Design the corner piece of a drone's hexagonal ground ring, where two level ring tubes meet an upright leg. Take the point where the three axes cross as datum: the ring tubes leave at 120° to each other and start 26 mm out, the leg starts 22 mm up, and all three tubes are 27 mm outside and 24 mm inside. The deck it lands on is 15 mm below the datum and the tubes must not touch it; a hard landing on two corners sends 600 N up one leg, salt water gets into the legs and must run out, and 30 pieces are needed a year.

The piece joins three tubes at awkward angles and takes the knocks, so I make it in sintered PA12, which is tough, does not corrode and needs no tooling for 30 a year.

The body is a 30 mm round bar bent through the corner. Its underside reaches the deck while the 27 mm tubes stay 1.5 mm clear. A 28 mm stub rises to the leg, whose end bears on it squarely: 600 N on the tube's 120 mm² end is 5 MPa, which nylon carries easily.

Each tube is bonded over a 23.7 mm spigot, 36 mm long. That leaves 0.15 mm all round for epoxy, and a 1 mm taper at the tip starts the tube. The spigots are bored 17 mm, which saves weight and leaves walls of 3.35 mm. A 3 mm hole runs from the leg's bore straight down through the sole, so the leg drains.

CAD program (build123d, mm):

```python
"""Foot. A corner of the ground ring, a little thicker than its three tubes."""

import math
from build123d import *

CUT = Mode.SUBTRACT
TUBE_D = 27
TUBE_BORE = 24
SPIGOT_D = TUBE_BORE - 0.3
SPIGOT_L, SPIGOT_BORE, DRAIN_D = 36, 17, 3
FOOT_D, FOOT_ARM, FOOT_RISE, FOOT_BEND = 30, 26, 22, 20


def polar(r, angle, z=0.0):
    return Vector(r * math.cos(math.radians(angle)), r * math.sin(math.radians(angle)), z)


def barrel(d, start, end, mode=Mode.ADD):
    """A round boss or bore from one point to another."""
    way = Vector(end) - Vector(start)
    add(Solid.make_cylinder(d / 2, way.length, Plane(start, z_dir=way)), mode=mode)


def holes(d, places, low, high):
    """Upright holes."""
    for x, y in places:
        barrel(d, (x, y, low), (x, y, high), CUT)


def outline(points, plane=Plane.XZ):
    with BuildSketch(plane) as sketch:
        Polygon(*points, align=None)
    return sketch.sketch


def spigot(start, way, length=SPIGOT_L):
    """A plug that is bonded into a tube, with a lead-in."""
    start, way = Vector(start), Vector(way)
    barrel(SPIGOT_D, start, start + way * (length - 1))
    add(Solid.make_cone(SPIGOT_D / 2, SPIGOT_D / 2 - 1, 1, Plane(start + way * (length - 1), z_dir=way)))


ways = [polar(1, 120), polar(1, 240)]
with BuildPart() as foot:
    with BuildLine():
        FilletPolyline(ways[0] * FOOT_ARM, (0, 0, 0), ways[1] * FOOT_ARM, radius=FOOT_BEND)
    with BuildSketch(Plane(ways[0] * FOOT_ARM, z_dir=ways[0])):
        Circle(FOOT_D / 2)
    sweep()
    revolve(outline([(0, -4), (TUBE_D / 2 - 5, -4), (TUBE_D / 2 + 0.5, 2), (TUBE_D / 2 + 0.5, FOOT_RISE), (0, FOOT_RISE)]), Axis.Z)
    for start, way in [*((w * FOOT_ARM, w) for w in ways), (Vector(0, 0, FOOT_RISE), Vector(0, 0, 1))]:
        spigot(start, way)
        barrel(SPIGOT_BORE, start - way * 6, start + way * SPIGOT_L, CUT)
    holes(DRAIN_D, [(0, 0)], -FOOT_D, FOOT_RISE)

result = foot.part
```
